Rear closure and hose connection of a small hydraulic motor; 5,000 a year, outdoors. Sizes in mm, z rearward from the joint face, angles anticlockwise seen from the rear.

- Hoses leave rearward: two G 3/8 studs with 23.8 seats and a G 1/8 drain with a 15 seat. Their hexagons must pass each other.
- A plate at z 0 brings oil through 6 mm ways, radius 22, at 126° and 270°, and drain oil through a 3 mm hole, radius 6.4, at 0°. Two check balls of 4.76 at radius 6.4, 126° and 270°, stand 0.63 proud of the plate when seated and lift toward the cover, each venting to its port. The plate's O-ring, 54 x 1.5 in a groove 53.8 to 57.8 across, seals on the cover; its groove is vented to all three screw holes, which must drain.
- Three M8 x 40 screws with 1 mm washers, radius 22, at 54°, 198° and 342°, enter threads that begin at z -13.5 and need 12 of engagement; 25 kN each.
- 3 mm dowels, radius 23.8, at 107° and 289°, project 4.5.
- One port needs a side gauge point, M6 x 0.75.
- Room: 70 across, 50 long. Peaks: 200 bar.

A block full of crossing oil ways suits cast iron: sand cast, turned to 60 mm, drilled and tapped from three sides, and ground on the joint face. It is 35.8 mm long.

The ports lie at radius 17.8, where their 23.8 mm seats just stay whole on the rear face. Turning them 15 degrees from the oil ways keeps them 21 mm or more from the drain, so the hexagons pass. An 8 mm passage links each port to its way.

Milled channels in the joint face, 1.3 mm deep, lead each ball's leakage to its port. Their floors also stop the balls. A third channel vents a screw hole to the drain; the other two drain into that hole through the O-ring's groove.

The counterbores for the screw heads are 22.3 mm deep, which puts the washers' seats at z 13.5 and lets M8 x 40 screws engage by 12 mm. The gauge hole enters from a flat recess in the side. A notch in the rear edge clocks the cover in its fixtures.

The model, in CadQuery:

```python
"""End cover. Working ports, drain and gauge point; z = 0 is its joint face."""

from math import atan2, cos, degrees, hypot, radians, sin, tan
import cadquery as cq

BODY_D = 60
BODY_L = 104.3  # this and every length named _Z count from the motor's mounting face, 68.5 ahead of the joint face
HOUSING_L = 55
REAR_CHAMFER = 0.3
PLATE_T = 5
GEAR_W = 3.5
GEAR_Z = HOUSING_L + PLATE_T
INTERMEDIATE_Z = GEAR_Z + GEAR_W
COVER_Z = INTERMEDIATE_Z + PLATE_T
COVER_L = BODY_L - COVER_Z
LEAD_IN = 0.4  # at bores, spigots and tapped mouths
EDGE = 0.3  # at pockets and counterbores
DRILL_POINT = 118
ROTOR_LOBES = 4
RING_LOBES = ROTOR_LOBES + 1
ROTOR_ANGLE = 90  # where the rotor stands in its orbit, one lobe deep in a chamber
CHAMBER_ANGLES = [ROTOR_ANGLE + k * 360 / RING_LOBES for k in range(RING_LOBES)]
LOBE_ANGLES = [a + 180 / RING_LOBES for a in CHAMBER_ANGLES]
STACK_R = 22
WAY_ANGLES = (LOBE_ANGLES[0], LOBE_ANGLES[2])  # ports A and B
SCREW_ANGLES = (LOBE_ANGLES[1], LOBE_ANGLES[3], LOBE_ANGLES[4])
SCREW_HOLE_D = 8.4  # ISO 273, fine
SCREW_L = 40
SCREW_WASHER = (8.2, 11.9, 1)
SCREW_SINK_D = 13.5
SCREW_ENGAGED = 12
SCREW_SEAT_Z = HOUSING_L - SCREW_ENGAGED + SCREW_L - SCREW_WASHER[2]
DOWEL_R, DOWEL_ASIDE = 23.8, 19  # degrees beside the oil ways
DOWELS = [(DOWEL_R, WAY_ANGLES[0] - DOWEL_ASIDE), (DOWEL_R, WAY_ANGLES[1] + DOWEL_ASIDE)]
DOWEL_HOLE_D = 3.1
DOWEL_HOLE_L = 5.5  # in the cover
PLATE_HOLE_D = 16  # of the distributor plate
GALLERY_W = 3.2  # of the ring groove that gathers leakage, on the plate's far side
CHECK_R = (PLATE_HOLE_D - GALLERY_W) / 2  # both seats and the drain hole lie in that groove
CHANNEL_W, CHANNEL_DEPTH = 4.8, 1.3  # from each ball to its port
PORT_R = 17.8  # the turned rear face is their seat, whole for 23.8 across
PORT_ANGLES = [a - 15 for a in WAY_ANGLES]  # 21 or more from the drain, so the hexagons of all three studs pass each other
PORT_THREAD = dict(d=16.662, pitch=1.337, depth=15, drill=15.081, drilled=17.1)  # 12 of full thread
PORT_WAY_R, PORT_WAY_D = 21.3, 8
PORT_WAY_L = COVER_L - PORT_THREAD["drilled"] + 0.3
DRAIN_THREAD = dict(d=9.728, pitch=0.907, depth=10, drill=8.8, drilled=12)  # 8 of full thread
DRAIN_R, DRAIN_ANGLE = 7.5, 0
DRAIN_WAY_D, DRAIN_CHANNEL_W = 3, 3.2
DRAIN_SINK = (15, 1)  # the standard's seat
SIDE_Z, SIDE_UP = 86, 12.5  # gauge point of port A
SIDE_RECESS_D = 16.7
SIDE_FLOOR = 21  # from the axis
SIDE_THREAD = dict(d=6, pitch=0.75, depth=8.3, drill=5.3, drilled=10)
NOTCH_W, NOTCH_L, NOTCH_DRAFT, NOTCH_FILLET = 8.3, 3.1, 10, 0.8  # clocks the cover in its fixtures
NOTCH_LIP = 0.3
NOTCH_R = 30.5  # from the axis to the notch's centre


def polar(r, angle, z=None):
    x, y = r * cos(radians(angle)), r * sin(radians(angle))
    return (x, y) if z is None else (x, y, z)


def point_length(d, angle=DRILL_POINT):
    """Height of the cone that a drill leaves."""
    return d / 2 / tan(radians(angle / 2))


def turned(at, along, wall):
    """A round solid whose wall runs through (radius, depth) corners."""
    across = cq.Vector(0, 1, 0)
    plane = cq.Plane(at, across, across.cross(cq.Vector(*along)))
    corners = [(0, wall[0][1]), *wall] + ([(0, wall[-1][1])] if wall[-1][0] else [])
    return cq.Workplane(plane).polyline(corners).close().revolve(360, (0, 0, 0), (0, 1, 0))


def drilled(d, depth):
    return [(d / 2, 0), (d / 2, depth), (0, depth + point_length(d))]


def tapped(thread, below=0, flat=False):
    """The wall of a tapped or reamed hole with a chamfered mouth, starting that far below the face."""
    r, core, end = thread["d"] / 2, thread["drill"] / 2, thread["drilled"]
    wall = [(r + LEAD_IN / 2, 0), (r, LEAD_IN / 2), (r, thread["depth"]), (core, thread["depth"]), (core, end)]
    return [(x, below + z) for x, z in wall + ([] if flat else [(0, end + point_length(2 * core))])]


def sunk(d, depth):
    return [(d / 2, 0), (d / 2, depth)]


def countersunk(d, edge=0):
    """A 90 degree cone, which chamfers a hole of diameter d by that edge."""
    return [(d / 2 + edge, 0), (0, d / 2 + edge)]


def channel(start, end, width):
    """A milled channel in the joint face, from its start, end and width."""
    dx, dy = end[0] - start[0], end[1] - start[1]
    return (
        cq.Workplane("XY")
        .center((start[0] + end[0]) / 2, (start[1] + end[1]) / 2)
        .slot2D(hypot(dx, dy) + width, width, degrees(atan2(dy, dx)))
        .extrude(CHANNEL_DEPTH)
    )


SCREW_SINK_DEPTH = BODY_L - SCREW_SEAT_Z
CHANNELS = [(polar(PORT_WAY_R, a), polar(CHECK_R, a), CHANNEL_W) for a in WAY_ANGLES]
CHANNELS += [(polar(STACK_R, SCREW_ANGLES[1]), polar(CHECK_R, DRAIN_ANGLE), DRAIN_CHANNEL_W)]  # vents the screw holes to the drain


def notch(past):
    """The drafted, round-cornered notch in the cover's rear edge, drawn that far past the rear face."""
    slope = tan(radians(NOTCH_DRAFT))
    wall = [(NOTCH_W / 2 - NOTCH_L * slope, 0), (NOTCH_W / 2 + past * slope, NOTCH_L + past)]
    cone = turned((-NOTCH_R, 0, COVER_L - NOTCH_L), (0, 0, 1), wall)
    return cone.faces("<Z").edges().fillet(NOTCH_FILLET)


up, down = (0, 0, 1), (0, 0, -1)
cover = (
    cq.Workplane("XY")
    .circle(BODY_D / 2)
    .extrude(COVER_L)
    .faces(">Z")
    .edges()
    .chamfer(REAR_CHAMFER)
    .faces(">Z")
    .workplane(origin=(0, 0, COVER_L))
    .pushPoints([polar(STACK_R, a) for a in SCREW_ANGLES])
    .cboreHole(SCREW_HOLE_D, SCREW_SINK_D, SCREW_SINK_DEPTH)
    .faces(">Z")
    .workplane(origin=(0, 0, COVER_L))
    .pushPoints([polar(CHECK_R, DRAIN_ANGLE)])
    .hole(DRAIN_WAY_D)
)
cover = cover.cut(notch(1))
cover = cover.cut(turned((-NOTCH_R, 0, COVER_L), down, [(NOTCH_W / 2 + NOTCH_LIP, 0), (NOTCH_W / 2 + NOTCH_LIP - 1, 1)]))
for angle in SCREW_ANGLES:
    cover = cover.cut(turned(polar(STACK_R, angle, COVER_L), down, [(SCREW_SINK_D / 2 + EDGE, 0), (SCREW_SINK_D / 2 - EDGE, 2 * EDGE)]))
for port, way in zip(PORT_ANGLES, WAY_ANGLES):
    cover = cover.cut(turned(polar(PORT_R, port, COVER_L), down, tapped(PORT_THREAD, flat=True)))
    cover = cover.cut(turned(polar(PORT_WAY_R, way, 0), up, drilled(PORT_WAY_D, PORT_WAY_L)))
for run in CHANNELS:
    cover = cover.cut(channel(*run))
cover = cover.cut(turned(polar(DRAIN_R, DRAIN_ANGLE, COVER_L), down, sunk(*DRAIN_SINK) + tapped(DRAIN_THREAD, DRAIN_SINK[1])))
for at in DOWELS:
    cover = cover.cut(turned(polar(*at, 0), up, drilled(DOWEL_HOLE_D, DOWEL_HOLE_L)))
    cover = cover.cut(turned(polar(*at, 0), up, countersunk(DOWEL_HOLE_D, LEAD_IN)))
recess = BODY_D / 2 - SIDE_FLOOR
cover = cover.cut(turned((-BODY_D / 2, SIDE_UP, SIDE_Z - COVER_Z), (1, 0, 0), sunk(SIDE_RECESS_D, recess) + tapped(SIDE_THREAD, recess)))

result = cover
```
